Please design the firm ply of the long pad to the right of the spine in a back-support vest. It's quilted to a removable mesh liner, and a soft ply of the same outline goes on the wearer's side.

From the middle of the vest's lower edge, going up along its outer face, which lies 10.5 mm outside the pad: a vent with its rim stays inside a line from 16 mm out at 150 mm up to 43 mm out at 320 up, and must stay open. The liner's edge is about 90 mm out at 110 up and 140 mm out at 388. Shoulder pads begin 410 mm up. On the vest's outside a rubber cord runs up to a hard hook, 46 mm wide, that slides with the tension, and a 38 mm wide strap runs on from there. Their middle is 48 mm out as far as 305 up, and then leans 18° outward. They pull with 187 N at worst, when all the tension is drawn in and the hook lies from about 300 to 350 up. They press inward with 71 N where the back turns 22°, from 167 to 294 up, and with 122 N where it turns 38°, from 332 to 391. Nothing may bear on the spine. The pad gets sweaty and is washed with the liner.

The strap outside would be felt as a ridge, so this ply has to spread its pressure before the soft one cushions it. I use 5 mm EVA: firm, closed-celled, so it takes up little sweat or wash water, and still limp enough to follow the back.

The pad is a 56 mm wide strip. Its middle line runs from 44 mm out at 110 mm up to 84 mm out at 388, a lean of 8°. That leaves about 36 mm free over the spine at the bottom and far more at the top, and it clears the vent's rim by nearly 4 mm at the closest. The upper end covers nearly all of the 38° turn, where the pressure is highest. Above about 200 mm up, though, the strap's inner edge lies nearer the spine than the pad's, by up to 15 mm of its 38, because the vent must stay open. At the worst pull the hard hook lies there too, and at 305 up it reaches past the pad's inner edge by 19 mm of its 46. The pad's inner edge bears more than its share there, so feel for a ridge at the first fitting, also when stooping with all the tension drawn in.

The blank is about 269 mm long. Its corners have a 14 mm radius, so they don't curl or poke through the quilting. One steel-rule die cuts it flat in a single stroke.

The part in build123d (millimetres):

```python
"""Back pad base right, bent as worn. The origin is 13 mm inside the middle of the vest's lower edge, level with the ply's middle; x is to the wearer's right, y up, z away from him."""

import copy
import math
from typing import NamedTuple
from build123d import *

WEB = 1.5
CLOTH = 1
MESH = 1.5
EVA, PAD = 4, 5  # stiffener; each of a pad's two plies, a firm base and a soft face
VEST_AT = (0, -158, 1068)
BACK = (80, (16, 150), 45, (-22, 330), 38, (-38, 90))
WING_ROOT, WING_SPLAY = (102, 471), 18  # in the flat: where the strap's line enters the shoulder, and its lean outward
SHOULDER_REAR, SHOULDER_TOP, SHOULDER_FRONT = (-50, 60), 58, (-85, 100)
BACK_PAD, BACK_PAD_WIDTH = ((44, 110), (84, 388)), 56
PAD_CORNER = 14


class Bend(NamedTuple):
    """One rolled bend in the flat: a point of the line where it starts, the way across it, angle (+ folds up) and radius."""
    start: Vector
    across: Vector
    angle: float
    radius: float

    @property
    def width(self):
        return math.radians(abs(self.angle)) * self.radius

    def depth(self, point):
        return (Vector(point) - self.start).dot(self.across)

    def line(self, depth):
        return Plane(self.start + self.across * depth, z_dir=self.across)

    def move(self, depth):
        """What the bend does to all that lies so deep into it."""
        axis = Plane(self.start + Vector(0, 0, math.copysign(self.radius, self.angle)), self.across, (0, 0, 1)).location
        return axis * Rot(0, -self.angle * depth / self.width, 0) * Pos(-depth, 0, 0) * axis.inverse()


class Lay:
    """The middle surface of a cut as it is worn: flat runs and rolled bends, drawn by a pen that sets out along +y."""

    def __init__(self, at=Location()):
        self.at, self.steps, self.bends, self.first, self.pen, self.way = at, [], [], 0, Vector(), Vector(0, 1)

    def go(self, *steps):
        """A number runs straight on; (angle, radius) bends; (angle, radius, skew) bends about a slanted line."""
        self.steps = [*self.steps, *steps]
        for step in steps:
            if isinstance(step, tuple):
                skew = step[2] if len(step) > 2 else 0
                self.bends.append(Bend(self.pen, self.way.rotate(Axis.Z, skew), *step[:2]))
                step = self.bends[-1].width / math.cos(math.radians(skew))
            self.pen = self.pen + self.way * step
        return self

    def jump(self, point, heading):
        self.pen, self.way = Vector(point), Vector(0, 1).rotate(Axis.Z, heading)
        return self

    def until(self, point, normal=None, short=0):
        """Straight on, until abreast of the point, or until the plane through it is met."""
        here = Plane(self.frame())
        normal = Vector(normal or here.y_dir)
        return self.go((Vector(point) - here.origin).dot(normal) / here.y_dir.dot(normal) - short)

    def onto(self, frame, radius):
        """Straight on, then one bend that lands on the xy plane of that frame."""
        here, there = Plane(self.frame()), Plane(frame)
        lean = Vector(there.z_dir.dot(here.x_dir), there.z_dir.dot(here.y_dir))
        angle = -math.copysign(here.z_dir.get_angle(there.z_dir), lean.Y)
        skew = math.atan(-lean.X / lean.Y)
        self.until(there.origin, there.z_dir, radius * math.tan(math.radians(abs(angle)) / 2) / math.cos(skew))
        return self.go((angle, radius, math.degrees(skew)))

    def led_by(self, *steps):
        """These steps come before the start, counted outward from it."""
        lead = Lay().go(*steps[::-1])
        bends = [b._replace(start=b.start - lead.pen) for b in lead.bends]
        for bend in bends[::-1]:
            self.at = self.at * bend.move(bend.width).inverse()
        self.bends, self.first = bends + self.bends, -lead.pen.Y
        return self

    def fold(self, point):
        """Where the bends take a point of the flat, in the piece's own coordinates."""
        moved = Location()
        for bend in self.bends:
            if (depth := bend.depth(point)) <= 0:
                break
            moved = moved * bend.move(min(depth, bend.width))
        return moved * Pos(Vector(point))

    def frame(self, point=None, way=None):
        """On the wearer, at the pen or at a point of the flat: y along the way, z out of the cloth."""
        way = way or self.way
        return self.at * self.fold(self.pen if point is None else point) * Rot(0, 0, math.degrees(math.atan2(-way.X, way.Y)))

    def carry(self, point, height):
        """The same spot in the flat of a layer that lies so much further out."""
        return sum((b.across * (-math.radians(b.angle) * height * min(max(b.depth(point) / b.width, 0), 1)) for b in self.bends), Vector(point))

    def layer(self, height):
        other = copy.copy(self)
        other.at, other.pen = self.at * Pos(0, 0, height), self.carry(self.pen, height)
        other.bends = [b._replace(start=self.carry(b.start, height), radius=b.radius - math.copysign(1, b.angle) * height) for b in self.bends]
        return other

    def mirrored(self):
        other = copy.copy(self)
        flip = lambda v: Vector(-v.X, v.Y)
        other.at, other.bends = left(self.at), [b._replace(start=flip(b.start), across=flip(b.across)) for b in self.bends]
        return other


def left(place):
    """The same place on the wearer's left, for a piece that is mirrored or is symmetric about its own yz plane."""
    p = Plane(place)
    return Plane((-p.origin.X, p.origin.Y, p.origin.Z), (p.x_dir.X, -p.x_dir.Y, -p.x_dir.Z), (-p.z_dir.X, p.z_dir.Y, p.z_dir.Z)).location


def divide(faces, plane):
    """The faces behind a line of the flat, and those beyond it."""
    parts = [[], []]
    for face in faces:
        box = plane.to_local_coords(face).bounding_box()
        if box.max.Z < 1e-4 or box.min.Z > -1e-4:
            parts[box.max.Z >= 1e-4].append(face)
        else:
            for k, keep in enumerate((Keep.BOTTOM, Keep.TOP)):
                parts[k] += Compound(cut if isinstance(cut := face.split(plane, keep), list) else [cut]).faces()
    return parts


def rolled(face, bend, middle, height):
    """A face of the flat, wrapped round the axis of its bend, at that height over the middle surface."""
    flat = Plane(bend.start + bend.across * middle, bend.across, (0, 0, 1))
    up = math.copysign(1, bend.angle)
    local, r = flat.to_local_coords(face), bend.radius - up * height

    def shadow(edge):
        span = edge @ 1 - edge @ 0
        count = 1 if edge.geom_type == GeomType.LINE and min(abs(span.X), abs(span.Y)) < 1e-5 else 16
        points = [(r * math.sin(p.X / bend.radius), p.Y, height - up) for p in (edge @ (k / count) for k in range(count + 1))]
        return Edge.make_line(*points) if count == 1 else Edge.make_spline(points)

    seen = Face(Wire([shadow(e) for e in local.outer_wire().edges()]), [Wire([shadow(e) for e in w.edges()]) for w in local.inner_wires()])
    box = local.bounding_box()
    arc = Edge.make_three_point_arc((-r, box.min.Y - 1, height + up * r), (0, box.min.Y - 1, height), (r, box.min.Y - 1, height + up * r))
    drum = Face.extrude(arc, (0, box.size.Y + 2, 0))
    return bend.move(middle) * flat.location * (drum & Solid.extrude(seen, (0, 0, up * r))).face()


def draped(pattern, lay, thickness):
    """The solid of a flat pattern, rolled over the bends of its lay."""
    rest, moved, faces, under = list(pattern.faces()), Location(), [], -thickness / 2
    for bend in lay.bends:
        flat, rest = divide(rest, bend.line(0))
        faces += [moved * Pos(0, 0, under) * f for f in flat]
        parts = math.ceil(abs(bend.angle) / 100)
        for k in range(parts):
            zone, rest = divide(rest, bend.line(bend.width * (k + 1) / parts))
            faces += [moved * rolled(f, bend, bend.width * (k + 0.5) / parts, under) for f in zone]
        moved = moved * bend.move(bend.width)
    skin = Shell(faces + [moved * Pos(0, 0, under) * f for f in rest])
    corner = Plane(lay.fold(pattern.vertices()[0].center()))
    point = corner.origin + corner.z_dir * under
    facing = skin.faces().sort_by(lambda f: f.distance_to(point))[0].normal_at(point).dot(corner.z_dir)
    return Solid.thicken(skin, math.copysign(thickness, facing))


def cut_from(part, pattern, lay, thickness, twin=False):
    """The piece keeps its flat pattern and its bends for the cutting room, and its place on the wearer."""
    part.pattern, part.lay, part.thickness, part.twin, part.at = pattern, lay, thickness, twin, lay.at
    return part


def panel(pattern, lay, thickness, twin=False):
    """A piece of any outline. twin: the pattern is the right half of a symmetric piece."""
    with BuildPart() as piece:
        add(draped(pattern, lay, thickness))
        if twin:
            mirror(about=Plane.YZ)
    return cut_from(piece.part, pattern, lay, thickness, twin)


def between(a, b, width, corner=0):
    """A strip of the flat from a to b."""
    with BuildSketch() as pattern:
        with Locations(Pos((a + b) / 2) * Rot(0, 0, math.degrees(math.atan2((b - a).Y, (b - a).X)))):
            Rectangle((b - a).length, width)
        if corner:
            fillet(pattern.vertices(), corner)
    return pattern.sketch


VEST = Lay(Plane(VEST_AT, (1, 0, 0), (0, -1, 0)).location).go(*BACK).jump(WING_ROOT, -WING_SPLAY).go(SHOULDER_REAR, SHOULDER_TOP, SHOULDER_FRONT)
INNER = -CLOTH - EVA - CLOTH / 2
INSIDE = INNER - CLOTH / 2
LINER = INSIDE - 2 * WEB - MESH / 2
BASES = LINER - MESH / 2 - PAD / 2
ends = BACK_PAD
width = BACK_PAD_WIDTH
height = BASES
thickness = PAD
corner = PAD_CORNER

result = panel(between(*[VEST.carry(p, height) for p in ends], width, corner), VEST.layer(height), thickness)
```
